- Presses a silicone tube flat against a round track and rolls along it, so that the pinch pushes liquid ahead.
- Tube: 9.6 mm outside, 2.4 mm wall; about 14 mm wide when flat. The gap to the track must be 3.9 mm, 81% of two walls.
- Track: 54 mm across. The roller's pin is 4 mm thick and runs parallel to the track's axis, 16.1 mm from it.
- Bearings: two, 4 × 9 × 4 mm, one flush with each end of the roller.
- Side plates: 24 mm apart, with a 0.5 mm shim, 6 mm across, against each bearing.
- Motion: rotor at 600 rpm either way, so 600 × 23.1 / 7 = 1,980 rpm on the pin.
- Load: tube drag of 0.64 N m / 16.1 mm = 40 N, shared by two rollers; the squeezing force is still to be measured.
- Water or dilute ethanol wets it when a tube bursts.
- Three in each pump make 6,000 a year.

The gap fixes the diameter: 27 − 16.1 − 3.9 = 7 mm radius, so 14 mm across. An error of 0.1 mm on that diameter moves the gap by 0.05 mm, 1% of the two tube walls, which turning holds easily. Stainless 303 turns cleanly from bar and doesn't rust after a burst.

Between the shims there are 23 mm. A length of 22.8 mm leaves 0.2 mm of float and is well over the flattened tube's 14 mm, so a centred tube stays 4.4 mm from either end. The outer edges have 0.5 mm chamfers.

Each end has a seat 8.99 mm across and 4 mm deep, a 0.01 mm press on the bearing. The bore between them is 7.8 mm, which leaves a 0.6 mm shoulder; each bearing stops there, flush with the end, and can't wander inward. That bore also clears the pin by 1.9 mm all round. Small chamfers lead the bearings in, and 2.5 mm of steel remains around them.

The model, in OpenSCAD:

```openscad
// Roller.

$fn = 96;

ROLLER_D = 14;
ROLLER_L = 22.8;
ROLLER_BORE = 7.8;
RACE_D = 9;
RACE_W = 4;
EDGE = 0.3;
RACE_SEAT = RACE_D - 0.01;
CHAMFER = 0.5;

rotate_extrude()
    polygon([
        // outside, bottom to top
        [ROLLER_D / 2 - CHAMFER, 0],
        [ROLLER_D / 2, CHAMFER],
        [ROLLER_D / 2, ROLLER_L - CHAMFER],
        [ROLLER_D / 2 - CHAMFER, ROLLER_L],
        // top race
        [RACE_SEAT / 2 + EDGE, ROLLER_L],
        [RACE_SEAT / 2, ROLLER_L - EDGE],
        [RACE_SEAT / 2, ROLLER_L - RACE_W],
        // bore
        [ROLLER_BORE / 2, ROLLER_L - RACE_W],
        [ROLLER_BORE / 2, RACE_W],
        // bottom race
        [RACE_SEAT / 2, RACE_W],
        [RACE_SEAT / 2, EDGE],
        [RACE_SEAT / 2 + EDGE, 0]
    ]);
```
